A 1U rack power strip needs the half of its case that forms the front and the bottom. The rear half, of 1 mm sheet, is 435 mm wide outside and 57 mm deep; its top lies 21.75 mm above the middle of the closed case's front, and its bottom lip's outer side 20.45 mm below. From that middle, two outlets sit at (−121, −0.6) and (−84, −0.6), each in a 24.6 mm square hole with a 3.4 × 1 notch on top. A breaker at (−182, −0.6) has a 12 mm threaded neck with flats 10.7 apart across x. Posts with M3 threads end behind the face at (±209, −3.5). End brackets send M3 screws through the rear half's ends at y = ±11, 17.5 mm behind the face. A plug pulls an outlet with up to 67 N. The closed, coated case may be 43.65 mm high, and 20,000 are built yearly.

It has to slide into the rear half and be held there by the bracket screws. I pierce it and fold its ends in a progressive die from 1 mm DC01 steel, bend the long sides on a brake and powder coat it.

The face is 432.4 mm wide: 435 less a sheet and 0.3 mm of play at each end. The play takes the powder on both surfaces. The bottom runs the full 57 mm and closes the case outside the rear half's lip, at 21.75 mm below the middle. A 25 mm top lip goes under the rear half's top, bent to 92 degrees as a lead-in.

End flaps, also 25 mm, reach past the bracket screws at 17.5 mm and carry tapped collars 1.9 mm deep. The posts get 3.6 mm clearance holes. The breaker's hole is 12.4 mm with flats 11 mm apart, so tightening its nut can't spin it.

The part in OpenSCAD (millimetres):

```openscad
// Front shell.

$fn = 96;

WIDTH = 435;  // EIA-310, 1U: 43.65 at most, with the powder
HEIGHT = 43.5;
DEPTH = 57;
SHEET = 1;
BEND_R = 1;
NEST = 0.3;  // play between nested flanges, with room for the powder
LIP = 25;  // inner lips and end flaps; the long lips lean inward, as a lead-in
LIP_ANGLE = 92;
PLAY = 0.1;  // a side, round a piece that is located
RELIEF = 0.5;  // a wall widens this far past its bend
CORNER_R = 0.5;
INSET = SHEET + NEST;
M3 = 3;
M3_CLEAR = 3.6;
COLLAR_H = 0.9;
TRAY_X = 209;
TRAY_Y = -3.5;
ROW_Y = -0.6;  // outlets and breaker lie on one line
EAR_SCREW_PITCH = 22;  // each end bracket's four screws form a square, centred in the depth; the front two hold this part
EAR_SCREW_IN = (DEPTH - EAR_SCREW_PITCH) / 2;
OUTLET_PITCH = 37;
FRONT_OUTLETS = 2;
FRONT_FIRST = -121;
FRONT_XS = [for (i = [0 : FRONT_OUTLETS - 1]) FRONT_FIRST + i * OUTLET_PITCH];
CUTOUT = 24.6;
KEY_W = 3;
KEY_H = 1;
BREAKER_X = -182;
NECK_HOLE = 12.4;
NECK_HOLE_FLATS = 11;  // two flats keep the breaker from turning

eps = 0.01;

// The flat of a wall, from its bend outward. A wall that closes a corner is wider than its bend.
// The outline also reaches back over the bend, by the length back.
module wall_outline(bend, wall, length, back, corner = CORNER_R) {
    start = wall > bend + PLAY ? RELIEF : 0;
    translate([-bend / 2, -back]) square([bend, back + start + eps]);
    hull() {
        translate([-wall / 2, start]) square([wall, length - start - corner]);
        for (side = [-1, 1])
            translate([side * (wall / 2 - corner), length - corner]) circle(r = corner);
    }
}

// Section of a bend and its wall, round the centre of the bend.
module flange_section(length, angle, t, r) {
    steps = ceil($fn * angle / 360);
    arc = [for (i = [0 : steps]) [sin(angle * i / steps), cos(angle * i / steps)]];
    along = length * [cos(angle), -sin(angle)];
    polygon([
        [-eps, r + t],
        for (p = arc) (r + t) * p,
        (r + t) * arc[steps] + along,
        r * arc[steps] + along,
        for (i = [steps : -1 : 0]) r * arc[i],
        [-eps, r]
    ]);
}

// A bend and its wall on the +y edge of a panel; at 90 degrees the outer faces lie in z = 0 and y = 0.
// size: [length, height, angle] of the wall.
module flange(bend, size, t = SHEET, r = BEND_R) {
    wall = size[0];
    length = size[1] - r - t;
    angle = size[2];
    translate([0, -r - t, -r - t])
        intersection() {
            rotate([90, 0, 90])
                linear_extrude(wall + 2 * eps, center = true)
                    flange_section(length + eps, angle, t, r);
            rotate([-angle, 0, 0])
                translate([0, 0, -t])
                    linear_extrude(r + 3 * t)
                        wall_outline(bend, wall, length, r + 2 * t);
        }
}

// A panel with four flanges. walls: [length, height, angle] of the top, the bottom and the ends.
module pan(width, top, bottom, walls) {
    bend = BEND_R + SHEET;
    flat_w = width - 2 * bend;
    flat_h = top - bottom - 2 * bend;
    middle = (top + bottom) / 2;
    translate([-flat_w / 2, bottom + bend, -SHEET]) cube([flat_w, flat_h, SHEET]);
    translate([0, top, 0]) flange(flat_w, walls[0]);
    translate([0, bottom, 0]) rotate([0, 0, 180]) flange(flat_w, walls[1]);
    for (side = [-1, 1])
        translate([side * width / 2, middle, 0]) rotate([0, 0, -side * 90]) flange(flat_h, walls[2]);
}

FRONT_PAN = [
    WIDTH - 2 * INSET,
    HEIGHT / 2 - INSET,
    -HEIGHT / 2,
    [
        [WIDTH - 2 * (BEND_R + SHEET + INSET), LIP, LIP_ANGLE],
        [WIDTH, DEPTH, 90],
        [HEIGHT - 2 * (BEND_R + SHEET) - INSET, LIP, 90]
    ]
];
STANDOFFS = [for (side = [-1, 1]) [side * TRAY_X, TRAY_Y]];

// The square hole for an outlet, with the notch for its key.
module cutout_outline() {
    key = KEY_W / 2 + 2 * PLAY;
    half = [
        [CUTOUT / 2, -CUTOUT / 2],
        [CUTOUT / 2, CUTOUT / 2],
        [key, CUTOUT / 2],
        [key, CUTOUT / 2 + KEY_H]
    ];
    polygon([
        for (p = half) p,
        for (i = [len(half) - 1 : -1 : 0]) [-half[i][0], half[i][1]]
    ]);
}

// A circle with two flats, across x.
module double_d(diameter, flats) {
    intersection() {
        circle(d = diameter);
        square([flats, 2 * diameter], center = true);
    }
}

// Places its children at the screws of both end walls, with z pointing inward from the outer face.
module ear_screws() {
    for (side = [-1, 1], y = [-EAR_SCREW_PITCH / 2, EAR_SCREW_PITCH / 2])
        translate([side * FRONT_PAN[0] / 2, y, -EAR_SCREW_IN])
            rotate([0, -side * 90, 0])
                children();
}

difference() {
    union() {
        pan(FRONT_PAN[0], FRONT_PAN[1], FRONT_PAN[2], FRONT_PAN[3]);

        // threaded collars on the inside of both end walls
        ear_screws()
            translate([0, 0, SHEET / 2])
                cylinder(h = SHEET / 2 + COLLAR_H, d = M3 + SHEET);
    }

    translate([0, 0, -SHEET - eps])
        linear_extrude(SHEET + 2 * eps) {
            for (x = FRONT_XS)
                translate([x, ROW_Y]) cutout_outline();
            translate([BREAKER_X, ROW_Y]) double_d(NECK_HOLE, NECK_HOLE_FLATS);
            for (p = STANDOFFS)
                translate(p) circle(d = M3_CLEAR);
        }

    ear_screws()
        translate([0, 0, -eps])
            cylinder(h = SHEET + COLLAR_H + 2 * eps, d = M3);
}
```
